Job: keep the outer ring of a robot forearm's main bearing in its cast aluminium housing. It is a crossed roller bearing, 80 × 120 × 16 mm.

Datum is the bearing's axis and its open face. The face stands 0.2 mm proud of the floor of a recess 142 mm across. A gear wheel, 141.5 mm across, turns 12 mm in front of the face; its 90 mm boss passes through your part to the bearing's inner ring. At −76°, 78.75 mm from the axis, runs a 15 mm shaft, whose own bearing has a 28 mm seat in the housing. The shaft's pinion, 21 mm across, ends 10 mm in front of the face.

The 20 kg load and the forearm tilt the bearing with 240 N m at rest; allow 500 N m in a swing. Everything runs in grease. We build 1,500 robots a year.

A flat ring is enough, so it is laser-cut from 8 mm S355, drilled and blackened. The 112 mm bore laps 4 mm over the bearing's outer ring and clears the wheel's boss by 11 mm. The 140 mm outside fits the recess and passes the 15 mm shaft with 78.75 − 7.5 − 70 = 1.25 mm to spare. The shaft's pinion overlaps the ring's rim, and turns 10 − 8 = 2 mm in front of it.

Because the bearing stands proud, the ring presses on it first. The screws pull 5 mm outside the bearing's edge, so they dish the ring: about 3.1 kN on each brings its rim down 0.2 mm to the housing, with 300 MPa at the bore, where S355 bears 355. Fully tightened M4 screws pull with 4 kN or more, so the rim does touch. By then 16 × 3.1 = 50 kN hold the bearing.

Sixteen M4 screws on a 130 mm circle share the tilt: 4 × 500 / (16 × 0.13) = 0.96 kN on the worst. They have button heads, 2.2 mm high, which leave 1.8 mm to the turning wheel. The pattern is turned so that the small shaft lies midway between two screws. A screw in line with it would break into that shaft's bearing seat.

The part in CadQuery (millimetres):

```python
"""J4 clamp ring. z = 0 is the side of the screws' heads; z = 8 lies on the bearing's open face."""

import cadquery as cq

CLEAR = {3: 3.4, 4: 4.5, 5: 5.5, 6: 6.6, 8: 9, 10: 11, 12: 13.5, 16: 18}

LAY_ANGLE = -76
J4_RING = (140, 112, 8)  # outside, bore, sheet
J4_RING_SCREWS = (130, 16, LAY_ANGLE + 180 / 16)  # pitch circle, count, first angle

size = J4_RING
pitch_circle, count, start = J4_RING_SCREWS

ring = (
    cq.Workplane("XY")
    .circle(size[0] / 2)
    .circle(size[1] / 2)
    .extrude(size[2])
    .faces(">Z")
    .workplane(origin=(0, 0, size[2]))
    .polarArray(pitch_circle / 2, start, 360, count)
    .hole(CLEAR[4])
)

result = ring
```
